This is the fixed half of a drone's outrunner motor: it carries the winding and the shaft's bearings. Heights are from the mounting face.

- Mounting: four M3 screws from below on a 19 mm circle, reaching 5 mm in.
- Two 5 x 11 x 5 mm bearings. The shaft's shoulder sits on the upper one at height 24; the lower one's underside is at 3.5.
- Wound stator: bore 13.66 mm, core from 8 to 23, coils down to 5.8.
- A ring of 33.8 mm bore spins around it, with its lower edge at 6.
- Three winding ends come down 9.7 mm from the axis, midway between two screws. Their sleeved leads, 7.4 mm wide and 2.8 mm high, must leave flat on the mounting face and stay clear of the ring.
- Loads: 45 N of upward pull from the shaft, 0.64 N m on the stator.
- The winding needs cooling air, in dusty surroundings.
- 6,000 a year.

Both bearings and the stator must share one axis, so the base is turned from 7075-T6 bar, and only the foot's openings and threads are milled and drilled.

A tube of 13.6 mm outside diameter carries the stator on a ledge at height 8. The bearings go in from opposite ends against shoulders, 15.5 mm apart between centres. The shaft's upward pull drives the lower bearing against its shoulder, so the fit alone doesn't hold it. The seats are 10.99 mm for a light press, and leave a 1.3 mm wall.

The foot is 30 mm across and 5 mm thick, which gives the M3 screws their full 5 mm and stays 0.8 mm below the coils. Three round notches let air in. On the fourth side the winding's ends drop through a window, and the leads leave under a bridge that holds them down, 3.2 mm below the spinning ring.

CAD program (build123d, mm):

```python
"""Motor base."""

import math
from build123d import *

MOTOR_PCD = 19  # four M3, the standard face of this size
BASE_D, BASE_H = 30, 5
BASE_NOTCH_R, BASE_NOTCH_AT, BASE_NOTCHES = 5.5, 14, (45, 225, 315)  # air ways between the feet
LEAD_WAY, LEAD_WAY_W, LEAD_WINDOW = 135, 8, (8.5, 12.5)  # heading and width of the leads' way: down a window, and out under a bridge
SLEEVE_WALL = 0.3
TUBE_D, TUBE_TOP, TUBE_BORE, STATOR_SHOULDER = 13.6, 24, 9.8, 15.6
BEARING_D = 11
BEARING_W = 5
BEARINGS_Z = (3.5, TUBE_TOP - BEARING_W)
BEARING_SEAT = BEARING_D - 0.01  # N7
STATOR_Z = 8
LEAD_D = 2.2
LEAD_WAY_H = LEAD_D + 2 * SLEEVE_WALL  # the bridge holds the sleeved leads down at the mounting face, 3.2 under the spinning ring
UP = (Align.CENTER, Align.CENTER, Align.MIN)


def bends(points, radii):
    """For each corner of a chain of points: where its rounding begins, its middle and where it ends."""
    for k, (here, radius) in enumerate(zip(points, radii)):
        if not radius:
            yield here, None, here
            continue
        back, on = (points[k - 1] - here).normalized(), (points[(k + 1) % len(points)] - here).normalized()
        half = math.radians(back.get_angle(on)) / 2
        leg = radius / math.tan(half)
        yield here + back * leg, here + (back + on).normalized() * (radius / math.sin(half) - radius), here + on * leg


def outline(corners):
    """A flat face through corners (x, y), rounded where a radius follows."""
    arcs = list(bends([Vector(*c[:2]) for c in corners], [c[2] if len(c) > 2 else 0 for c in corners]))
    edges = []
    for (start, middle, end), following in zip(arcs, arcs[1:] + arcs[:1]):
        if middle is not None:
            edges.append(Edge.make_three_point_arc(start, middle, end))
        edges.append(Edge.make_line(end, following[0]))
    return Face(Wire(edges))


def turned(profile):
    """The solid that a profile of (radius, z) sweeps about z."""
    with BuildPart() as solid:
        with BuildSketch(Plane.XZ):
            add(outline(profile))
        revolve(axis=Axis.Z)
    return solid.part


seat, tube, bore = BEARING_SEAT / 2, TUBE_D / 2, TUBE_BORE / 2
lower, upper, (near, far) = BEARINGS_Z[0] + BEARING_W, BEARINGS_Z[1], LEAD_WINDOW
with BuildPart() as base:
    add(turned([(seat + 0.3, 0), (BASE_D / 2, 0), (BASE_D / 2, BASE_H - 1), (BASE_D / 2 - 1, BASE_H), (STATOR_SHOULDER / 2, BASE_H),
                (STATOR_SHOULDER / 2, STATOR_Z), (tube, STATOR_Z), (tube, TUBE_TOP - 0.3), (tube - 0.3, TUBE_TOP),
                (seat + 0.3, TUBE_TOP), (seat, TUBE_TOP - 0.3), (seat, upper), (bore, upper), (bore, lower), (seat, lower), (seat, 0.3)]))
    with Locations(*[Rot(0, 0, turn) * Pos(BASE_NOTCH_AT, 0) for turn in BASE_NOTCHES]):
        Cylinder(BASE_NOTCH_R, BASE_H, align=UP, mode=Mode.SUBTRACT)
    with BuildSketch():
        with Locations(Rot(0, 0, LEAD_WAY) * Pos((near + far) / 2, 0)):
            SlotOverall(LEAD_WAY_W, far - near, rotation=90)
    extrude(amount=BASE_H, mode=Mode.SUBTRACT)
    with Locations(Rot(0, 0, LEAD_WAY) * Pos((near + far) / 2, 0)):
        Box(BASE_D / 2, LEAD_WAY_W, LEAD_WAY_H, align=(Align.MIN, Align.CENTER, Align.MIN), mode=Mode.SUBTRACT)
    with PolarLocations(MOTOR_PCD / 2, 4):
        Cylinder(3 / 2, BASE_H, align=UP, mode=Mode.SUBTRACT)  # M3

result = base.part
```
